- Plate that travels along a wet stone router's beam and carries its vertical axis; 120 a year.
- Datum: front face, middle of the lower edge.
- Behind: four carriages, 84 wide × 48 high, at x ±127, z 40 and 220, each with M6 threads 8 deep on a 35 square. Stop strikers, M8 at x ±113 and ±145, z 130. Drive shelf, M6 at x ±20 and ±120, z 334.5.
- In front: guide pedestals at x ±65, M8 at z 77, 177, 277, 377. Screw bearing blocks, M8 at x ±45, z 10, 513, 533. Motor uprights, M6 at x ±82.5, z 498, 528.
- 8 mm dowels align the right pedestal (z 102, 352) and the blocks (x 0, z 10, 515) sideways within 0.02.
- Home switch M12×1 at x 0, z 478.
- Cables pass through left of the pedestals. Motor leads need a 24 mm hole at x -62, z 470, the air line 9 mm at x 149, z 400.
- Also in front: balance cylinder's bracket (415 N), M6 at x 120, z 229, 247; cable chain, M5 at x -151 and -107, z 425. Also behind: oil manifold, M5 at x ±27, z 130; junction board, M3 at x 50 and 130, z 400, 440. On both side edges: cheeks, M5 at mid-thickness, z 85, 165, 275.
- Earth lugs, M5, on bare metal: in front at x -148, z 310; behind at x -20, z 410.
- Load: 45 kg slide; 290 N, 191 ahead and 486 below.

Everything on the vertical axis takes its position from this plate, and the plate itself has to be moved. In 6061 aluminium, 318 × 543 × 20 mm, it weighs about 9 kg; steel would weigh 26 kg. It is routed from flat tooling plate, its holes are drilled, reamed and tapped in a jig, and it is anodised against the wet. The dowel holes are plugged and the earth lugs' places masked meanwhile: the layer narrows a hole by 0.01 mm or so, about all the play a dowel has, and it doesn't conduct.

- Width takes in the outer striker screws with 14 mm to spare each side; height reaches 10 mm past the top bearing bolts.
- Carriage screws go in from the front, heads sunk 7 mm. A 20 mm screw then enters 7 mm of the 8 mm thread.
- Pedestals and blocks are screwed from behind, so they can be tightened with the slide in place.
- In each dowel pair the upper hole is round, 8.02 mm, and the lower a slot 12 mm tall. The slot sets the part sideways, while an error in spacing can't bind it.
- A 48 × 44 mm window lets cables and hoses through.

The model, in CadQuery:

```python
"""Saddle."""

import cadquery as cq

BOTH = (-1, 1)
PITCH = {3: 0.5, 4: 0.7, 5: 0.8, 6: 1, 8: 1.25, 10: 1.5, 12: 1.75, 20: 2.5}
CLEAR = {3: 3.4, 4: 4.5, 5: 5.5, 6: 6.6, 8: 9, 10: 11, 12: 13.5}
SPOT = {6: 11, 8: 14}  # counterbores for ISO 4762 heads


def row(count, pitch, centre=0):
    return [centre + (i - (count - 1) / 2) * pitch for i in range(count)]


# Places on the saddle are (x, z)
CAR_HOLES = [(a * 17.5, b * 17.5) for a in BOTH for b in BOTH]
SEAT_T = 11
X_CARS = 127
STRIKER_L = 60
PINION_Z = -75
DOWEL_FREE = 8.02
BEAM_H = 250
X_RAIL_ZS = (35, 215)
X_STOP_Z = sum(X_RAIL_ZS) / 2
SADDLE_T, SADDLE_HALF, SADDLE_H, SADDLE_DROP = 20, 159, 543, 5
SADDLE_CARS = [(s * X_CARS, z + SADDLE_DROP) for z in X_RAIL_ZS for s in BOTH]
SADDLE_CAR_HOLES = [(x + a, z + b) for x, z in SADDLE_CARS for a, b in CAR_HOLES]
STRIKER_HOLES = [(s * (SADDLE_HALF + y), X_STOP_Z + SADDLE_DROP) for s in BOTH for y in row(2, 32, -STRIKER_L / 2)]
SHELF_TOP = BEAM_H + SADDLE_DROP + SEAT_T + 1 - PINION_Z
MOTOR_SHELF_T = 15
SHELF_MID = SHELF_TOP - MOTOR_SHELF_T / 2
MOTOR_SHELF_HOLES = [(x, SHELF_MID) for x in (-120, -20, 20, 120)]
CHEEK_EDGE_HOLES = [(z, 0) for z in (85, 165, 275)]
Z_RAIL_X = 65
PEDESTAL_Z = 227
PEDESTAL_HOLES = [(s * Z_RAIL_X, z) for s in BOTH for z in row(4, 100, PEDESTAL_Z)]
PEDESTAL_DOWELS = [(Z_RAIL_X, z) for z in row(2, 250, PEDESTAL_Z)]
BLOCK_BOLT = 45
LOWER_H = 20
UPPER_Z = 505
LOWER_BOLTS = [(s * BLOCK_BOLT, LOWER_H / 2) for s in BOTH]
UPPER_BOLTS = [(s * BLOCK_BOLT, UPPER_Z + z) for s in BOTH for z in (8, 28)]
BLOCK_DOWELS, DOWEL_SLOT = [(0, LOWER_H / 2 + z) for z in (0, UPPER_Z)], 12  # one dowel under each bearing; in the saddle, the lower dowel of a pair stands in a slot
SADDLE_DOWELS = [PEDESTAL_DOWELS, BLOCK_DOWELS]  # two pairs, each from below
UPRIGHT_X = 82.5
UPRIGHT_Z = 480
UPRIGHT_HOLES = [(s * UPRIGHT_X, UPRIGHT_Z + z) for s in BOTH for z in (18, 48)]
Z_SENSOR, Z_LEADS, SADDLE_WINDOW, HEAD_BOARD = (0, 478), (-62, 470), (-127, 378), (90, -SADDLE_T, 420)
AIR_WAY = (149, 400)
MANIFOLD_HOLES = [(s * 27, 130) for s in BOTH]
LIFT_BRACKET_HOLES = [(120, 273 + z) for z in (-26, -44)]
TONGUE_IN = 15
TONGUE_HOLE = 22
Z_CHAIN_X, Z_CHAIN_START = -129, 410
Z_FIXED = [(Z_CHAIN_X + s * TONGUE_HOLE, Z_CHAIN_START + TONGUE_IN) for s in BOTH]
SADDLE_EARTHS = [(-20, 410), (-148, 310)]


def blind_taps(places, d, depth):
    """Tapped to depth, with the tap drill two pitches deeper and its point."""
    core, drilled = round(d - PITCH[d] + 0.01, 1), depth + 2 * PITCH[d]
    tap = (
        cq.Workplane("XZ")
        .polyline([
            (0, 0),
            (d / 2, 0),
            (d / 2, depth),
            (core / 2, depth),
            (core / 2, drilled),
            (0, drilled + 0.3 * core),
        ])
        .close()
        .revolve(360, (0, 0, 0), (0, 1, 0))
        .val()
    )
    return places.eachpoint(lambda at: tap.moved(at), useLocalCoordinates=True)


window = (
    cq.Workplane("XZ")
    .center(*SADDLE_WINDOW)
    .rect(48, 44)
    .extrude(SADDLE_T)
    .edges("|Y")
    .fillet(10)
)

saddle = (
    cq.Workplane("XZ")
    .center(0, SADDLE_H / 2)
    .rect(2 * SADDLE_HALF, SADDLE_H)
    .extrude(SADDLE_T)
    .edges("|Y")
    .fillet(3)
    .center(0, -SADDLE_H / 2)
    # cars and motor shelf
    .pushPoints(SADDLE_CAR_HOLES + MOTOR_SHELF_HOLES)
    .circle(CLEAR[6] / 2)
    .cutBlind(SADDLE_T)
    .pushPoints(SADDLE_CAR_HOLES + MOTOR_SHELF_HOLES)
    .circle(SPOT[6] / 2)
    .cutBlind(7)
    # pedestals and bearing blocks
    .pushPoints(PEDESTAL_HOLES + LOWER_BOLTS + UPPER_BOLTS)
    .circle(CLEAR[8] / 2)
    .cutBlind(SADDLE_T)
    .pushPoints([high for low, high in SADDLE_DOWELS])
    .circle(DOWEL_FREE / 2)
    .cutBlind(SADDLE_T)
    .pushPoints([low for low, high in SADDLE_DOWELS])
    .slot2D(DOWEL_SLOT, DOWEL_FREE, 90)
    .cutBlind(SADDLE_T)
    # strikers
    .pushPoints(STRIKER_HOLES)
    .circle(CLEAR[8] / 2)
    .cutBlind(SADDLE_T)
    .pushPoints(STRIKER_HOLES)
    .circle(SPOT[8] / 2)
    .cutBlind(9)
    # uprights and lift bracket
    .pushPoints(UPRIGHT_HOLES)
    .circle(CLEAR[6] / 2)
    .cutBlind(SADDLE_T)
    .pushPoints(LIFT_BRACKET_HOLES)
    .circle(6 / 2)
    .cutBlind(SADDLE_T)
    # cable chain, earths and manifold
    .pushPoints(Z_FIXED + SADDLE_EARTHS + MANIFOLD_HOLES)
    .circle(5 / 2)
    .cutBlind(SADDLE_T)
    # sensor, leads and air
    .pushPoints([Z_SENSOR])
    .circle(12 / 2)
    .cutBlind(SADDLE_T)
    .pushPoints([Z_LEADS])
    .circle(24 / 2)
    .cutBlind(SADDLE_T)
    .pushPoints([AIR_WAY])
    .circle(9 / 2)
    .cutBlind(SADDLE_T)
    .cut(window)
)

board = cq.Workplane(cq.Plane(HEAD_BOARD, (1, 0, 0), (0, 1, 0)))
saddle = saddle.cut(blind_taps(board.rarray(80, 40, 2, 2), 3, 9))
for s in BOTH:
    edge = cq.Workplane(cq.Plane((s * SADDLE_HALF, -SADDLE_T / 2, 0), (0, 0, 1), (-s, 0, 0)))
    saddle = saddle.cut(blind_taps(edge.pushPoints(CHEEK_EDGE_HOLES), 5, 14))

result = saddle
```
